A robot's hand tilts between two cheeks: a reducer drives one side, and this piece carries the other and also holds a separate drive shaft on the tilt axis. Measured outward from the wrist centre, the hand ends at 44.5 mm in a flat face with a 34 mm bore and four M4 threads on a circle of 57 mm, a 65 x 80 x 7 mm bearing lies from 54 to 61 mm, kept on by a ring of 46 x 69 x 2 mm that the four screws clamp on this piece's end, and a seal for 68 mm touches at about 51.5 mm; the 10 mm drive shaft runs in two bearings of 22 x 6 mm that begin at 32.5 and 55 mm, and its gear begins at 67 mm. The load is about 550 N across the axis at 60 rpm, with grease inside and hosed water outside; 1,000 a year.

The drive shaft's gear must stay in mesh while the hand tilts, so its bearings have to share the tilt axis. I put all the seats in one piece, turned from C45 bar.

A spigot of 33.97 mm enters the hand and ends at 32.5 mm, where the inner bearing begins. A flange rests on the hand's face, and four 4.5 mm holes run through it to the M4 threads. From 64 mm the flange widens as a cone to 68 mm, which opens the seal's lip as the parts go together. The lip then runs on the 68 mm band. Left as turned, C45 has only about 200 HB, so grit in the water would groove it, and the spiral marks of the tool could pump water or grease past the lip. The band is therefore induction-hardened to at least 55 HRC, about 1 mm deep, and plunge-ground to Ra 0.2 to 0.8 µm, which leaves no spiral. The four holes pass 3.25 mm under it, so they are drilled after the hardening, whose heat could crack that wall, and before the grinding.

The journal is ground to 65.01 mm, a light press fit, and the step to 68 mm is the bearing's shoulder. It ends level with the bearing at 61 mm, 6 mm short of the gear.

Inside, the inner seat is 21.99 mm and holds its bearing. The outer one is 22 mm, so that bearing can slide and the pair is not forced together. Between them the bore is 19 mm.

CAD program (FreeCAD, mm):

```python
"""Trunnion."""

import math
import FreeCAD as App
import Part
from FreeCAD import Vector


def polar(radius, angle):
    return radius * math.cos(math.radians(angle)), radius * math.sin(math.radians(angle))


def circle(radius, count, start=0):
    return [polar(radius, start + 360 * k / count) for k in range(count)]


def stepped(outside, inside):
    """The half section of a turned piece, from its steps (diameter, from, to) along Z; a cone joins steps that don't meet."""
    outer, inner = ([(d / 2, z) for d, *span in steps for z in span] for steps in (outside, inside))
    return outer + inner[::-1]


CLEARANCE = {3: 3.4, 4: 4.5, 5: 5.5, 6: 6.6, 8: 9, 10: 11, 12: 13.5, 16: 18}  # ISO 273
BEARING = {628: (8, 24, 8), 6002: (15, 32, 9), 6900: (10, 22, 6), 6800: (10, 19, 5), 6804: (20, 32, 7), 6004: (20, 42, 12), 6713: (65, 80, 7)}
END_FLOAT = 0.1
PLAY = 0.015
TIGHT = 0.01
SNUG = 0.02
HOUSING = {size: outside - (SNUG if outside > 30 else TIGHT) for size, (_, outside, _) in BEARING.items()}
GASKET = 1
SHEET = 2
CHEEK_OUT = 57
CARTRIDGE_FLANGE, CROSS_BEARINGS = (66, 4), (32.5, 55)
TILT_HALF = 44.5
SUPPORT_SEAL = (68, 80, 7)  # its lip runs on a band that is induction-hardened and then plunge-ground
TRUNNION_D = 34
TRUNNION_BOLTS = circle(28.5, 4, 45)
TRUNNION_GRIP = 16.5 + SHEET
CROSS_TOP = CHEEK_OUT + CARTRIDGE_FLANGE[1]
CROSS_FLOAT = CROSS_BEARINGS[1] - 2 * END_FLOAT  # the inner bearing locates the drive shaft; the outer one slides in its seat
CROSS_BORE = [(HOUSING[6900], CROSS_BEARINGS[0], CROSS_BEARINGS[0] + 6), (19, CROSS_BEARINGS[0] + 6, CROSS_FLOAT), (BEARING[6900][1], CROSS_FLOAT, CROSS_TOP)]
SUPPORT_Z = CROSS_TOP - BEARING[6713][2]
TRUNNION = stepped([(TRUNNION_D - 2 * PLAY, CROSS_BEARINGS[0], TILT_HALF), (SUPPORT_SEAL[0] - 4, TILT_HALF), (SUPPORT_SEAL[0], TILT_HALF + 4, SUPPORT_Z), (BEARING[6713][0] + TIGHT, SUPPORT_Z, CROSS_TOP)], CROSS_BORE)


def turned(points):
    """Revolves a half section (radius, height) about Z."""
    corners = [Vector(r, 0, z) for r, z in points]
    return Part.Face(Part.makePolygon(corners + corners[:1])).revolve(Vector(0, 0, 0), Vector(0, 0, 1), 360)


def broken(points, size=0.5):
    """A half section with a chamfer on each square outside corner."""
    sense = sum(a[0] * b[1] - a[1] * b[0] for a, b in zip(points, points[1:] + points[:1]))
    out = []
    for before, corner, after in zip(points[-1:] + points[:-1], points, points[1:] + points[:1]):
        a = Vector(before[0] - corner[0], before[1] - corner[1], 0)
        b = Vector(after[0] - corner[0], after[1] - corner[1], 0)
        if b.cross(a).z * sense > 0 and abs(a.dot(b)) < 1e-6 and min(a.Length, b.Length) > 2.2 * size:
            out += [(corner[0] + size * way.x / way.Length, corner[1] + size * way.y / way.Length) for way in (a, b)]
        else:
            out.append(corner)
    return out


trunnion = turned(broken(TRUNNION))
for x, y in TRUNNION_BOLTS:
    trunnion = trunnion.cut(Part.makeCylinder(CLEARANCE[4] / 2, GASKET + TRUNNION_GRIP, Vector(x, y, TILT_HALF - GASKET)))

result = trunnion
Part.show(result)
```
